This part covers the outer side of a massage chair's left armrest. Guests brush against it and staff wipe it down.

- Foam pad beneath; outline as x forward, z up and corner radius in mm: (−226, 546, 190), (−36, 817, 190), (465, 643, 225), (554, 476, 240), (547, 199, 104), (282, 153, 700), (−116, 268, 375).
- The pad rises 8 mm upright at its rim, turns over a 12 mm radius, and crowns to a flat 66 mm high. The flat is 532 × 40 mm with round ends, and lies centrally under the trim, 4 mm inside its edge.
- On the flat lies a metal trim, 540 × 48 mm with round ends, centred at (195, 544) and sloping 12° down to the front. It hides what is under it.
- Through the cover, on the trim's centre line, pass two 10 mm posts at −170 and +150 mm, and a push button at +238 mm. The button's nut is 19 mm across flats and 3 mm high, and lies against the trim.
- 200 a year.

The pad curves both ways, so I stretch 1.5 mm leather over it, glue it and trim it at the rim. That needs no seams on the visible side.

One long slot serves both posts and the button. It is 514 × 28 mm at the foam, so the trim overlaps it by at least 10 mm along the sides and 13 mm at the ends.

The slot's edge is pared from behind to a slope, which lets the trim press it flat without a ridge. Pared like this, the slot narrows to about 24 mm at the surface. The nut measures 22 mm over its corners, so it still lies in the slot and doesn't hold the trim off the leather.

CAD program (CadQuery, mm):

```python
"""Left arm panel. x runs forward and y up, where the list above has z; the rim lies on z = 0, and the outer side faces -z."""

import math
import cadquery as cq

LEATHER = 1.5
ARM = [(-226, 546, 190), (-36, 817, 190), (465, 643, 225), (554, 476, 240), (547, 199, 104), (282, 153, 700), (-116, 268, 375)]
ARM_SEAM_Y = 406.5
ARM_RIDGE_Y = 474
ARM_BOARD = 6
TRIM_AT, TRIM_SLOPE, TRIM = (195, 544), -12, (540, 48, 3)


def sin(degrees):
    return math.sin(math.radians(degrees))


def cos(degrees):
    return math.cos(math.radians(degrees))


def tan(degrees):
    return math.tan(math.radians(degrees))


def outline(corners):
    """The wire round anticlockwise corners (x, y, radius)."""
    points = [cq.Vector(x, y, 0) for x, y, _ in corners]
    edges, ends = [], []
    for k, (_, _, radius) in enumerate(corners):
        into = (points[k] - points[k - 1]).normalized()
        out = (points[(k + 1) % len(points)] - points[k]).normalized()
        reach = radius * math.tan(into.getAngle(out) / 2)
        ends.append((points[k] - into * reach, points[k] + out * reach))
        edges.append(cq.Edge.makeTangentArc(ends[-1][0], into, ends[-1][1]))
    edges += [cq.Edge.makeLine(a[1], b[0]) for a, b in zip(ends, ends[1:] + ends[:1])]
    return cq.Face.makeFromWires(cq.Wire.assembleEdges(edges)).outerWire()


def points_round(corners, shares):
    """Points at these shares of an outline's length, anticlockwise, as complex numbers x + iy."""
    wire = outline(corners)
    a, b, c = wire.positions([0, 1 / 3, 2 / 3])
    if (b - a).cross(c - b).z < 0:
        shares = [1 - t for t in shares]
    return [complex(p.x, p.y) for p in wire.positions(shares)]


def raised(point, z):
    return cq.Vector(point.real, point.imag, z)


def loft_face(wires):
    """The smooth face through the wires, without the loft's flat ends."""
    return next(face for face in cq.Solid.makeLoft(wires).Faces() if face.geomType() != "PLANE")


class Cushion:
    """A padded shape on z = 0: upright along its rim up to wall, then round an edge of that radius, and over a crown to a flat land at thick."""

    def __init__(self, rim, land, wall, edge, thick, count=64):
        self.wall, self.edge, self.thick, self.count = wall, edge, thick, count
        self.spokes = self.fan(rim, land)

    def fan(self, rim, land):
        """Lines from the land out to the rim, fanned evenly round the corners."""
        tips = points_round(rim, [k / self.count for k in range(self.count)])
        feet = points_round(land, [k / 600 for k in range(600)])
        near = [min(range(600), key=lambda k: abs(feet[k] - p)) / 600 for p in tips]
        for _ in range(6):
            near = [t + ((near[i - 1] - t + 0.5) % 1 + (near[(i + 1) % len(near)] - t + 0.5) % 1 - 1) / 3 for i, t in enumerate(near)]
        return list(zip(points_round(land, [t % 1 for t in near]), tips))

    def crown(self, reach):
        """On a spoke of that length: the crown's run and rise, and the slope at which it meets the edge."""
        slope = 0
        for _ in range(8):
            run, rise = reach - self.edge * (1 - sin(slope)), self.thick - self.wall - self.edge * cos(slope)
            slope = math.degrees(math.atan2(2 * rise, run))
        return run, rise, slope

    def section(self, foot, tip):
        """Along a spoke: four points round the edge and three more over the crown, each with its tangent."""
        out = (tip - foot) / abs(tip - foot)
        run, rise, slope = self.crown(abs(tip - foot))
        edge = [(tip - out * self.edge * (1 - sin(a)), self.wall + self.edge * cos(a), a) for a in (90 + (slope - 90) * k / 3 for k in range(4))]
        crown = [(foot + out * run * s, self.thick - rise * s * s, math.degrees(math.atan(tan(slope) * s))) for s in (2 / 3, 1 / 3, 0)]
        return [(raised(p, z), raised(-out * cos(a), sin(a))) for p, z, a in edge + crown]

    def faces(self, grow):
        """Its underside, side, edge, crown and land."""
        wires = []
        for ring in zip(*(self.section(*spoke) for spoke in self.spokes)):
            points = [p + (ring[(i + 1) % self.count][0] - ring[i - 1][0]).cross(up).normalized() * grow for i, (p, up) in enumerate(ring)]
            spline = cq.Edge.makeSpline(points, periodic=True, parameters=[float(k) for k in range(self.count + 1)])
            wires.append(cq.Wire.assembleEdges([spline]))
        base = wires[0].translate(cq.Vector(0, 0, -self.wall))
        return [
            cq.Face.makeFromWires(base),
            loft_face([base, wires[0]]),
            loft_face(wires[:4]),
            loft_face(wires[3:]),
            cq.Face.makeFromWires(wires[-1]),
        ]

    def cover(self):
        (under, *inside), (rim, *outside) = self.faces(0), self.faces(LEATHER)
        seam = cq.Face.makeFromWires(rim.outerWire(), [under.outerWire()])
        return cq.Solid.makeSolid(cq.Shell.makeShell([seam, *inside, *outside]))


def on_trim(along, across=0):
    return TRIM_AT[0] + along * cos(TRIM_SLOPE) - across * sin(TRIM_SLOPE), TRIM_AT[1] + along * sin(TRIM_SLOPE) + across * cos(TRIM_SLOPE)


def round_trim(long, wide):
    x, y = long / 2, wide / 2
    return [(*on_trim(*corner), wide / 2 - 0.5) for corner in ((-x, -y), (x, -y), (x, y), (-x, y))]


ARM_PANEL_THICK = ARM_RIDGE_Y - ARM_SEAM_Y - LEATHER
ARM_PANEL = Cushion(ARM[::-1], round_trim(TRIM[0] - 8, TRIM[1] - 8), ARM_BOARD + 2, 12, ARM_PANEL_THICK, 96)


def trim_opening():
    """An opening in the leather of the land, with its edge pared to a slope."""
    long, wide, grow = TRIM[0] - 26, 28, 0.7
    profile = cq.Sketch().rect(long + 2 * grow, wide + 2 * grow).vertices().fillet(wide / 2 - 0.5 + grow)
    plane = cq.Plane(
        origin=(*TRIM_AT, ARM_PANEL_THICK - 0.5),
        xDir=(cos(TRIM_SLOPE), sin(TRIM_SLOPE), 0),
        normal=(0, 0, 1),
    )
    return cq.Workplane(plane).placeSketch(profile).extrude(3, taper=55)


outside = cq.Workplane(obj=ARM_PANEL.cover())
inside = trim_opening()

result = outside.cut(inside).mirror("XY")
```
